Four folding drone arms are held from above by this plate, which also carries their locks. With the origin on the plate's centre line, 119 mm behind the front pivots, and y to the rear, the pivots are at (±76, -119) and (±63, 121) mm. The locks, with 8 mm round shanks that are plain in the lower 1.1 mm of the plate and threaded above, are at (±101.7, -136.3) and (±98.2, 140.1), and each pushes sideways with up to 263 N. At every pivot a washer presses up with 500 N, which the pivot's M3 screw holds. Eight arm stops stand in the plate with 3 mm spigots, at (±87.9, -143.8), (±63.8, -94.3), (±45.3, 127.3) and (±49.5, 145). M3 screws join it to frame posts below at (0, -122), (±32, -9), (±29, 143) and (0, 143), and to a bridge's posts above at (±17, -27) and (±17, 97). A nose cover has 2.7 mm pegs at (±23, -122). An antenna with a 6.35 mm thread sits at (19, 122), a 7 mm switch at (0, 132) and a cable grommet for a 12 mm hole at (0, 106). A circuit board lies below between y = -102 and -18; its plugs at x = ±33.5, y = -48 and -35 must be reached from above. A radio, 30 x 78.5 mm, sits on top at (0, 50). Yearly need: 300, for outdoor use in dry weather.

The locks set how exactly the arms stand, so their seats are reamed to 8.05 mm for the 8 mm shanks, and nothing is aligned by hand. At 263 N a seat bears 263 / (8 x 1.1) = 30 MPa on the plain part of the shank.

The plate is routed from 1.5 mm 7075-T6 sheet. At 72 GPa this is hardly stiffer than 6061-T6 at 69, but it is nearly twice as strong, which serves where 500 N bends the plate round each pivot's screw head. It is wide at both ends, where pivots and locks are, and only 52 mm wide from y = -76 to -16, so that the board's outer plugs stay open from above. Behind that it widens again round the radio.

Windows in both wings save mass. A row of slots along x = ±10 lets thin leads through, and two of them leave a bar to tie the front arms' leads to. Pivot and stop holes are 3.1, closer than the other M3 holes.

The model, in build123d:

```python
"""Top plate."""

import math
from build123d import *

def cos(angle):
    return math.cos(math.radians(angle))


def sin(angle):
    return math.sin(math.radians(angle))


def polar(start, length, angle):
    return (start[0] + length * cos(angle), start[1] + length * sin(angle))


CLEAR = {2: 2.2, 2.5: 2.7, 3: 3.2, 4: 4.3}
LOCATE = 3.1  # close holes for the screws and spigots of pivots and arm stops
RUBBER_GROMMET_HOLE = 12  # hole in the panel
SHEET = 1.5
ARM_W = 22
ARMS = {"front": ((76, -119), -34, 163, 31, 121), "rear": ((63, 121), 28.5, 187, 40, 61.5)}
STOP_D = 5
STOP_AT = {"front": (24, 24), "rear": (-13, 24)}  # along the open and the folded arm
STOP_PAST = {"front": 1, "rear": 2}  # degrees past the locked place, so that the pin drops in before the arm meets its open stop
STOP_OFF = (ARM_W + STOP_D) / 2
LOCK_SEAT = 8.05
NOSE_WING = [(45, -130, 180), (101, -153, 7), (115, -129, 8), (84, -109, 60)]
TAIL_WING = [(53, 92, 130), (111, 139.5, 7), (100, 161, 8), (55, 149, 90)]
TOP_OUTLINE = [*NOSE_WING, (60, -77.5, 10), (26, -76, 2), (26, -16, 5), (52, -15, 5), *TAIL_WING]
TOP_WINDOWS = [[(20, -112, 1.5), (70, -112, 1.5), (56, -99, 3), (20, -99, 1.5)], [(26, 139, 1.5), (26, 129, 3), (38, 129, 10), (50, 139, 1.5)]]
TOP_LEFT_WINDOW = [(-27, 117, 1.5), (-44, 117, 2), (-56, 103, 2), (-49, 71, 2), (-27, 71, 1.5)]
TOP_RIGHT_WINDOW = [(25, 118, 1.5), (25, 107, 4), (48, 107, 8), (51, 118, 1.5)]
SPINE_X = 10
TOP_SLOTS = [(SPINE_X, -112, 8, 12), (SPINE_X, -91, 8, 16), (SPINE_X, -66, 8, 16), (SPINE_X, -42, 8, 16), (SPINE_X, -12, 8, 16), (28.5, -87, 17, 8), (33, 42, 8, 26)]
COVER_PEG = (23, -122)
COVER_HOLE = 3
TOP_HOLES = [(*COVER_PEG, COVER_HOLE), (27, -79.5, 3), (25, -6, 3), (63, 147.5, 3), (76, 151, 4), (85, 153, 3)]
CORNER_R = 1.5
FRAME_POSTS = [(0, -122), (32, -9), (29, 143), (0, 143)]
WING_SCREW = (54, -126)  # ends in a nut, as the front arm's leads sweep under it
BRIDGE_X = 17
BRIDGE_Y = (-27, 97)
WHIP_AT = (19, 122)
SWITCH_AT, SWITCH_D, COAX_AT = (0, 132), 7, (0, 106)


def both(points):
    """The points and their mirror images in x, each once."""
    return [(s * x, *rest) for x, *rest in points for s in ((1, -1) if x else (1,))]


def whole(half, about="y"):
    """A closed outline from one half."""
    return [*half, *[((-x, y, r) if about == "y" else (x, -y, r)) for x, y, r in reversed(half)]]


def stop_places():
    """The arm stops of the right side, open then folded. The open stop stands a little past the lock; the rear arm meets it with its tail."""
    for end, (pivot, heading, _, _, fold) in ARMS.items():
        for along, angle, side in zip(STOP_AT[end], (heading - STOP_PAST[end], heading + fold), (-90, 90)):
            yield polar(polar(pivot, along, angle), STOP_OFF, angle + (side if along > 0 else -side))


PIVOTS = both([arm[0] for arm in ARMS.values()])
LOCKS = both([polar(pivot, lock, heading) for pivot, heading, _, lock, _ in ARMS.values()])
STOPS = both(stop_places())
BRIDGE_POSTS = both([(BRIDGE_X, y) for y in BRIDGE_Y])


def rounded(corners):
    """A sketch through corners (x, y, radius)."""
    with BuildSketch() as shape:
        Polygon(*[c[:2] for c in corners], align=None)
        for x, y, radius in corners:
            if radius:
                fillet(shape.vertices().sort_by_distance((x, y, 0))[0], radius)
    face = shape.sketch.face()
    return face if face.normal_at().Z > 0 else -face


def cut_holes(points, d):
    with Locations(*points):
        Circle(d / 2, mode=Mode.SUBTRACT)


def cut_slots(slots):
    for x, y, width, length in slots:
        with Locations((x, y)):
            RectangleRounded(width, length, CORNER_R, mode=Mode.SUBTRACT)


with BuildPart() as plate:
    with BuildSketch():
        add(rounded(whole(TOP_OUTLINE)))
        for window in (*TOP_WINDOWS, *[[(-x, y, r) for x, y, r in w] for w in TOP_WINDOWS], TOP_LEFT_WINDOW, TOP_RIGHT_WINDOW):
            add(rounded(window), mode=Mode.SUBTRACT)
        cut_slots(both(TOP_SLOTS))
        for x, y, d in both(TOP_HOLES):
            cut_holes([(x, y)], d)
        cut_holes([*both([*FRAME_POSTS, WING_SCREW]), *BRIDGE_POSTS], CLEAR[3])
        cut_holes([*PIVOTS, *STOPS], LOCATE)
        cut_holes(LOCKS, LOCK_SEAT)  # reamed: each locates a lock body
        cut_holes([WHIP_AT], 6.5)
        cut_holes([SWITCH_AT], SWITCH_D + 0.2)
        cut_holes([COAX_AT], RUBBER_GROMMET_HOLE)
    extrude(amount=SHEET)

result = plate.part
```
